Design the piece that closes the top of a twin mast, 4.2 m above the floor. It ties the two columns together and carries the upper pulleys of the lift belts. Datum: midway between the columns, at their front faces; y runs back.

- Column tops: x = ±320 to ±380, y = 0 to 205, with M10 threads at (±367, 15), (±333, 72), (±350, 130) and (±350, 188).
- Each pulley hangs below it on two M8 screws, at x = ±283.5 and ±305.5, y = 144.4. These are turned to tension the belt.
- A rubber stop with an M8 stud hangs at (±298, 32).
- Pull of each pulley: 2.8 kN down at the drive's peak, or 5.6 kN if one belt carries alone.
- Weight counts at this height.
- 300 a year.

Everything here meets one plane, so a flat plate of S235, 8 mm thick, does the work of a frame. It is laser-cut, drilled and zinc-plated. At 760 x 205 it covers both column tops, and its 11 mm holes leave the M10 screws room for the columns' tolerances.

The pulleys pull 25.5 mm inside the columns' edges. With one belt alone this bends the plate with 5.6 kN x 25.5 mm = 143 N m. Counting 100 mm of the plate's depth, the section modulus is 1,067 mm³ and the stress 134 MPa, which S235 bears.

Between the pulleys the plate only ties the columns. Two windows of 230 x 135 with R25 corners take out 3.8 kg at the top of the mast. They leave a rim of 35 at front and rear and a web of 30 in the middle. The pulley screws pass through 9 mm holes and so stay free to turn.

The part in FreeCAD (millimetres):

```python
"""Head plate."""

import math
import FreeCAD as App
import Part
from FreeCAD import Vector

SIDES = (1, -1)
CLEAR = {3: 3.4, 4: 4.5, 5: 5.5, 6: 6.6, 8: 9, 10: 11, 12: 13.5}  # ISO 273, medium
COLUMN_X, COLUMN_Y, COLUMN_W, COLUMN_D = 320, 95, 60, 205
HEAD_T = 8
PORTS = [(47, 15), (13, 72), (30, 130), (30, 188)]  # M10 screw ports, from the inner front corner
HTD8 = (8, 25, 1.5, 0.7, 3.2, 4.6, 2.4)
LIFT_TEETH = 40
LIFT_R = LIFT_TEETH * 8 / math.tau
UPRIGHT_Y = (107, 147)
ROLLER_Y = sum(UPRIGHT_Y) / 2
PAD = (45, 40, 144)
BELT_X = 294.5
LIFT_Y = UPRIGHT_Y[1] + PAD[1] + HTD8[2] + LIFT_R
CLEVIS_SCREWS = [(s * 11, 0) for s in SIDES]  # in line with the axle: together they tension the belt, one against the other they track it
BUFFER_X = 298
HIGH_BUFFER = (40, 40, 8)


def shifted(spots, *by):
    return [tuple(a + b for a, b in zip(spot, by)) for spot in spots]


def holes(d, spots):
    return [Part.makeCylinder(d / 2, HEAD_T, Vector(x, y, 0)) for x, y in spots]


def patch(u, v, radius):
    box = Part.makeBox(abs(u[1] - u[0]), abs(v[1] - v[0]), HEAD_T, Vector(min(u), min(v), 0))
    return box.makeFillet(radius, [e for e in box.Edges if e.BoundBox.ZLength > HEAD_T / 2])


half = COLUMN_X + COLUMN_W
plate = patch((-half, half), (0, COLUMN_D), 4)
cuts = [patch((s * 15, s * 245), (35, COLUMN_D - 35), 25) for s in SIDES]
cuts += holes(CLEAR[10], [(s * (COLUMN_X + u), v) for s in SIDES for u, v in PORTS])
cuts += holes(CLEAR[8], [spot for s in SIDES for spot in shifted(CLEVIS_SCREWS, s * BELT_X, LIFT_Y - COLUMN_Y)])
cuts += holes(HIGH_BUFFER[2], [(s * BUFFER_X, ROLLER_Y - COLUMN_Y) for s in SIDES])

result = plate.cut(cuts)
Part.show(result)
```
